Under a small indoor quadcopter hangs an open-bottomed bay with a lithium pouch in it. This piece closes the bay and carries the pouch. Datum: centre of the bay's rim, y to the tail, mm.
- Rim: 19.8 x 28.2 outside, corners 1.9, wall 1.1.
- Screw bosses, 3.3 across with 1.1 pilot holes, at (0, -15.2) and (-4.6, 15.2); screws are 1.4 thread-forming.
- Two cell leads leave through a notch in the rear wall, 4.4 wide at x = 0, open at the rim.
- Pouch: 17 x 25, 4.6 g, pressed down by foam. It warms in use and needs air.
- In a fall of 1.5 m the pouch brings 0.07 J.
- The ground is 5.7 below the rim; screw heads are 1.15 high.
- It must open with a screwdriver only.
- 200,000 a year.

The cover can be a flat plate, since the bay's walls give the depth. I mould it in ABS, 1.2 mm thick, to the outline of the rim. Its screw heads then stay 5.7 - 1.2 - 1.15 = 3.35 mm off the ground.

Each screw has a 1.7 mm hole in a round lobe 4.3 mm across, which covers its boss. The rear lobe ends at x = -2.45, so it stays beside the notch and the leads run out freely. The plate itself closes the notch from below and keeps the leads in.

Five slots, 12 x 2 mm at a pitch of 4.5, let air reach the pouch. The bars between them are 2.5 mm wide and join solid margins at both sides, so the pouch has broad support. The lower outer edge is rounded by 0.3 mm. Everything opens in one direction, so the tool is a cavity and a flat core with pins.

CAD program (CadQuery, mm):

```python
"""Cell cover."""

from math import radians, tan
import cadquery as cq

BOTTOM = 15
WALL = 1.2
DRAFT = 0.75
RIB_R = 0.3
CLEAR_D = 1.7
BOSS_D = 3.5
BAY_W, BAY_L, BAY_Y, BAY_R, BAY_Z = 20, 28.4, -4.5, 2, 5.7
BAY_FRONT, BAY_REAR = BAY_Y - BAY_L / 2, BAY_Y + BAY_L / 2
COVER_SCREWS = [(-4.6, BAY_REAR + 1), (0, BAY_FRONT - 1)]  # the rear one stands beside the cell's leads
VENT_W, VENT_L, VENT_PITCH, VENTS = 2, 12, 4.5, 5


def slope(height, angle=DRAFT):
    return height * tan(radians(angle))


def bay_plan(inset=0):
    return (
        cq.Sketch()
        .push([(0, BAY_Y)])
        .rect(BAY_W - 2 * inset, BAY_L - 2 * inset)
        .reset()
        .vertices()
        .fillet(BAY_R - inset)
        .reset()
    )


def make_cell_cover():
    """A vented plate on the bay's rim, with a screw at each end.

    Its underside is z = 0, and the centre of the bay's rim is at (0, -4.5, 1.2).
    """
    plan = (
        bay_plan(slope(BOTTOM - BAY_Z))
        .push(COVER_SCREWS)
        .circle(BOSS_D / 2 + 0.4)
        .reset()
        .clean()
    )
    vents = (
        cq.Workplane("XY", origin=(0, BAY_Y, 0))
        .rarray(1, VENT_PITCH, 1, VENTS)
        .slot2D(VENT_L, VENT_W)
        .extrude(WALL)
    )
    screws = cq.Workplane("XY").pushPoints(COVER_SCREWS).circle(CLEAR_D / 2).extrude(WALL)
    return (
        cq.Workplane("XY")
        .placeSketch(plan)
        .extrude(WALL)
        .faces("<Z")
        .edges()
        .fillet(RIB_R)
        .cut(vents)
        .cut(screws)
    )


result = make_cell_cover()
```
